This shaft carries a gearmotor's rotor, fan and pinion at 1,370 rpm, either way; 6,000 a year, for halls at 40 °C. Positions are in mm from the motor flange's front face, positive toward the fan.

- IEC 14 x 30 end. Pinion (14 H7, 5 mm keyway): -30.5 to -15.5. Bonded sleeve (14.03 bore): -15.5 to 0. An M5 bolt, reaching to -22, clamps both rearward.
- 6203 bearings (17 mm bore): 10.5 to 22.5 and 142 to 154. A spring presses the rear one forward with 120 N.
- 17 mm lip seals: 2.5 to 9.5, 156 to 163.
- Rotor core (23 H7): 53.5 to 123.5, with 29 mm cage-ring bores beside it.
- Fan hub (14 mm, 5 mm keyway): 168 to 186, then a 14 x 1 circlip.

Torque is 2.58 Nm; the teeth push 220 N sideways at -23. The air gap is 0.3 mm.

A 0.3 mm air gap needs the rotor and both bearings on one axis. The shaft is therefore turned from C45 and its seats are ground between centres.

The diameters step down from a 26 mm collar to 14 mm at both ends, so each part slides on from its own end. The collar stops the rotor core and fits inside the cage ring. The core grips a 23.05 mm seat. The 22 mm lengths beside collar and seat give the bearings' inner rings their shoulders.

At the drive end, a 2 mm undercut lets the grinding wheel run out and the sleeve sit flat on the shoulder. Bending there is 220 N x 23 mm / 247 mm³, about 20 MPa, which is low for C45.

The shaft ends 0.5 mm inside the pinion's face, so the bolt clamps the pinion. The front keyseat stops short of the plain-bored sleeve. Its 3 mm depth leaves 1.5 mm over the M5 thread.

The part in OpenSCAD (millimetres):

```openscad
// Motor shaft.

$fn = 96;
eps = 0.01;

EDGE = 0.5;
TIGHT = 0.01;
SHRINK = 0.1;
THREAD_D = 5;
PITCH = 0.8;
CORE = 4.2;
MOTOR_BEARING_BORE = 17;
MOTOR_BEARING_W = 12;
SHAFT_CLIP_BORE = 13.4;
SHAFT_CLIP_D = 18;
SHAFT_GROOVE_W = 1.1;
SHORT_KEY_W = 5;
SHORT_KEY_H = 5;
SHORT_KEY_LENGTH = 12;
SHORT_KEY_IN_SHAFT = 3;
SHAFT_D = 14;
SHAFT_LENGTH = 30;
SLEEVE_D = 30;
SLEEVE_W = 15.5;
END_THREAD = 12;
UNDERCUT_D = 13.6;
UNDERCUT_W = 2;
SHIELD_LENGTH = 31;
SHIELD_SPIGOT = 4;
FRONT_BEARING_Z = 10.5;
FRAME_HALF = 57.5;
STACK = 70;
ROTOR_BORE = 23;
ROTOR_SHAFT_D = 22;
ROTOR_COLLAR_D = 26;
ROTOR_COLLAR_W = 4;
FAN_Z = 168;
FAN_HUB_W = 18;
TAIL = 4;
STACK_Z = SHIELD_LENGTH + FRAME_HALF - STACK / 2;
REAR_BEARING_Z = SHIELD_LENGTH + 2 * FRAME_HALF - SHIELD_SPIGOT;
SHAFT_END = FAN_Z + FAN_HUB_W + TAIL;
MOTOR_SHAFT_KEYS = [-SLEEVE_W - EDGE - SHORT_KEY_LENGTH / 2, FAN_Z + FAN_HUB_W / 2];

function reversed(list) = [for (i = [len(list) - 1 : -1 : 0]) list[i]];

function corner(d, other, z, way) =
    d < other ? [[d, z]]
    : d - other > 3 * EDGE ? [[d - 2 * EDGE, z], [d, z + way * EDGE]]
    : [[d, z + way * 3 * EDGE]];

// Outline [diameter, z] of a shaft from its [diameter, end] steps: corners chamfered, low steps ramped.
function stepped(start, steps) = [
    for (i = [0 : len(steps) - 1])
        let (
            d = steps[i][0],
            end = steps[i][1],
            from = i == 0 ? start : steps[i - 1][1],
            before = i == 0 ? 0 : steps[i - 1][0],
            after = i == len(steps) - 1 ? 0 : steps[i + 1][0]
        )
        each concat(corner(d, before, from, 1), reversed(corner(d, after, end, -1)))
];

MOTOR_SHAFT_OUTLINE = stepped(-SHAFT_LENGTH, [
    [SHAFT_D, 0],
    [MOTOR_BEARING_BORE + TIGHT, FRONT_BEARING_Z + MOTOR_BEARING_W],
    [ROTOR_SHAFT_D, STACK_Z - ROTOR_COLLAR_W],
    [ROTOR_COLLAR_D, STACK_Z],
    [ROTOR_BORE + SHRINK / 2, STACK_Z + STACK],
    [ROTOR_SHAFT_D, REAR_BEARING_Z],
    [MOTOR_BEARING_BORE + TIGHT, FAN_Z],
    [SHAFT_D, SHAFT_END]
]);

// All that lies between an outline and the axis.
module turned(outline) {
    rotate_extrude()
        polygon(concat(
            [[0, outline[0][1]]],
            [for (p = outline) [p[0] / 2, p[1]]],
            [[0, outline[len(outline) - 1][1]]]
        ));
}

module tube(bore, d, start, end) {
    translate([0, 0, start])
        difference() {
            cylinder(d = d, h = end - start);
            translate([0, 0, -eps])
                cylinder(d = bore, h = end - start + 2 * eps);
        }
}

module drilled(d, depth) {
    translate([0, 0, -eps])
        cylinder(d = d, h = depth + eps);
}

module tapped(thread) {
    drilled(THREAD_D, thread);
    drilled(CORE, thread + 3 * PITCH);
}

module make_key() {
    linear_extrude(SHORT_KEY_H)
        hull()
            for (side = [-1, 1])
                translate([side * (SHORT_KEY_LENGTH - SHORT_KEY_W) / 2, 0])
                    circle(d = SHORT_KEY_W);
}

module keyseats(keys) {
    for (z = keys)
        translate([SHAFT_D / 2 - SHORT_KEY_IN_SHAFT, 0, z])
            rotate([0, 90, 0])
                make_key();
}

difference() {
    turned(MOTOR_SHAFT_OUTLINE);
    tube(SHAFT_CLIP_BORE, SHAFT_CLIP_D, FAN_Z + FAN_HUB_W, FAN_Z + FAN_HUB_W + SHAFT_GROOVE_W);
    keyseats(MOTOR_SHAFT_KEYS);
    tube(UNDERCUT_D, SLEEVE_D, -UNDERCUT_W, 0);
    translate([0, 0, -SHAFT_LENGTH])
        tapped(END_THREAD);
}
```
